Two folding blades hang under a drone's motor; this part ties them to it. Datum: rotor axis, x toward the blades.
- Above: the motor's flat face, with a round head 11.96 mm across standing 2 mm out of it and M3 threads at (±7, ±10).
- Blade pins: 6 mm steel at x = ±26, held tight here. A cap plate holds their lower ends and takes half the pull.
- Each blade pulls outward with 1.9 kN at 6000 rpm; drive torque is 3 Nm.
- Round each pin a wave spring (11.8 mm outside, 4.3 mm free, 25 N/mm) presses an 18 mm blade washer down with nearly 60 N. That washer stands 0.15 mm below this part.
- M3 screws come up from the cap plate at x = ±12.
- Needed: 400 a year, well balanced.

Balance and blade pull settle this one. I mill it from 7075 plate, 6 mm thick, and ream the centre bore and both pin holes in one clamping so that the blades sit at equal radii.

The 12.0 mm bore locates on the motor's head. Four 3.4 mm holes pass the motor screws, inside a middle 22 × 28 mm. From there it runs out as an 18 mm wide bar with round ends, as wide as the blade washers.

Each spring sits in a recess 12.1 mm across and 1.85 mm deep. With the 0.15 mm gap its height is 2.0 mm, so it presses with 2.3 × 25 = 58 N. Pin holes are 5.97 mm for a press fit in the remaining 4.15 mm, of which the 0.4 mm lead-ins at both ends leave 3.35 mm to bear; half the pull gives 950 / (6 × 3.35) = 47 MPa. Beside the pin, even the whole 1.9 kN over about 60 mm² is only 32 MPa. M3 threads at x = ±12 take the cap's screws.

The model, in CadQuery:

```python
"""Prop hub."""

import cadquery as cq

SIDES = (1, -1)
M3_CLEAR = 3.4
LEAD_IN = 0.4


def four(x, y):
    return [(i * x, j * y) for i in SIDES for j in SIDES]


SHAFT_HEAD_D = 12
PIVOT_X = 26
POST_X = 12
HUB_T = 6
HUB_SCREWS = four(7, 10)
HUB_W = 18
BLADE_PIN_D = 6
WAVE_SPRING = (11.8, 9.5)
WAVE_SEAT = 1.85

PIVOTS = [(side * PIVOT_X, 0) for side in SIDES]
POSTS = [(side * POST_X, 0) for side in SIDES]
PIN_BORE_D = BLADE_PIN_D - 0.03


def make_prop_hub():
    middle = cq.Workplane("XY").rect(22, 28).extrude(HUB_T).edges("|Z").fillet(3)
    body = (
        cq.Workplane("XY")
        .slot2D(2 * PIVOT_X + HUB_W, HUB_W)
        .extrude(HUB_T)
        .union(middle)
        .edges("|Z")
        .filter(lambda e: abs(e.Center().x) < PIVOT_X - 1 and abs(e.Center().y) < HUB_W / 2 + 0.5)
        .fillet(1.6)
    )
    body = (
        body
        .pushPoints(HUB_SCREWS).circle(M3_CLEAR / 2).cutThruAll()
        .pushPoints(PIVOTS).circle((WAVE_SPRING[0] + 0.3) / 2).cutBlind(WAVE_SEAT)
        .pushPoints(PIVOTS).circle(PIN_BORE_D / 2).cutThruAll()
        .pushPoints(POSTS).circle(3 / 2).cutThruAll()
        .pushPoints([(0, 0)]).circle(SHAFT_HEAD_D / 2).cutThruAll()
    )
    # the reamed seats get a lead-in at both ends
    return (
        body.edges("%CIRCLE")
        .filter(lambda e: any(abs(e.radius() - d / 2) < 1e-3 for d in (PIN_BORE_D, SHAFT_HEAD_D)))
        .chamfer(LEAD_IN)
    )


result = make_prop_hub()
```
